- Holds the servo that opens one belly door of a drone, and stops its crank in the shut position.
- Datum: the servo's output axis, at the underside of its ears; z points to the bay's end wall.
- Servo: body 40.4 × 20 mm, from x −30.3 to 10.1, passing through toward −z. Ear screws at x −34.85 and 14.65, y ±5. Its lead leaves at the +x end.
- Wall: face at z 36.5, with screws at x −18 and −36, y ±22.
- Crank: 8 mm wide, 32 mm long, between z 12.1 and 16.6. Shut, it points 60° from +x toward −y; it opens 142° toward +y.
- All screws: 2.9 × 9.5 mm, thread-forming.
- Load: the servo can stall against the stop with 3.2 N m.
- 100 a year.

The stop sees the worst load. I place it beside the shut crank, 12 to 24 mm from the axis, so a stall presses with about 3,200 / 18 = 178 N. The stop is a block 12 mm long, 8 mm thick and 16 mm high. With the push 14 mm up, its root sees 178 × 14 / (12 × 8² / 6) = 19.5 MPa, which PA12 bears.

The servo drops into a 41 × 20.6 mm opening in a plate 7 mm thick, with a small slot at its end for the lead. The plate widens on one side to carry the stop.

Two walls, 3.5 mm thick, rise to the bay and end in feet 9 mm thick, which give the screws full grip. They stand only beyond x −12, on the side that the crank never sweeps. Printing makes seat, stop and feet one piece, so their positions cannot shift.

CAD program (CadQuery, mm):

```python
"""Servo bracket starboard."""

import cadquery as cq

FOOT_T = 9
PILOT = 2.3  # for 2.9 thread-forming screws
BAY_X = -20
BAY_L = 414
WALL_T = 0.8
BAR = 10
DOOR_HALF = BAY_L / 2 + WALL_T + BAR + 5.4  # to the outside of its flanges
LINK_ANGLE = 140
LINK_PIN = 4
CRANK_W = 8
PAST_CENTRE = 10
SERVO = (40.4, 20, 10, 26.7, 10.1)  # standard servo: length, width, above and below the ears, axis from its end
SERVO_EARS, SERVO_FACE = [(x, y) for x in (-34.85, 14.65) for y in (-5, 5)], 16.6
SERVO_FEET = [(x, y) for x in (-18, -36) for y in (-22, 22)]

BAY_END = BAY_X + BAY_L / 2
WASHER = (7, 3.2, 0.5)  # ISO 7089 M3
LINK_X, LINK_GAP = BAY_X + DOOR_HALF, WASHER[2] + LINK_PIN
SERVO_X = LINK_X + LINK_GAP + SERVO_FACE
SERVO_STAND = SERVO_X - BAY_END - WALL_T
PLATE_T = 7

length, width, _, _, end = SERVO

# in the servo's own frame
plate = (
    cq.Workplane("XY")
    .polyline([(-42, -17), (-12, -17), (-12, -28), (14, -28), (14, -17), (21, -17), (21, 17), (-42, 17)])
    .close()
    .extrude(-PLATE_T)
)

# the crank's stop
stop = (
    cq.Workplane("XY")
    .box(12, 12 - CRANK_W / 2, SERVO_FACE - 0.6, centered=False)
    .translate((12, -12, 0))
    .rotate((0, 0, 0), (0, 0, 1), 90 - LINK_ANGLE - PAST_CENTRE)
)

# a wall with its foot
leg = (
    cq.Workplane("YZ", origin=(-42, 0, 0))
    .polyline([
        (13.5, 0),
        (17, 0),
        (17, SERVO_STAND - FOOT_T),
        (27, SERVO_STAND - FOOT_T),
        (27, SERVO_STAND),
        (13.5, SERVO_STAND),
    ])
    .close()
    .extrude(30)
)

servo_opening = (
    cq.Workplane("XY")
    .moveTo(end - length / 2, 0)
    .rect(length + 0.6, width + 0.6)
    .extrude(-PLATE_T)
)
lead_opening = cq.Workplane("XY").moveTo(end + 1, 0).rect(2, 5).extrude(-PLATE_T)  # lets the lead pass
ear_pilots = cq.Workplane("XY").pushPoints(SERVO_EARS).circle(PILOT / 2).extrude(-PLATE_T)
foot_pilots = (
    cq.Workplane("XY", origin=(0, 0, SERVO_STAND))
    .pushPoints(SERVO_FEET)
    .circle(PILOT / 2)
    .extrude(-FOOT_T)
)

result = (
    plate
    .union(stop)
    .union(leg)
    .union(leg.mirror("XZ"))
    .cut(servo_opening)
    .cut(lead_opening)
    .cut(ear_pilots)
    .cut(foot_pilots)
)
```
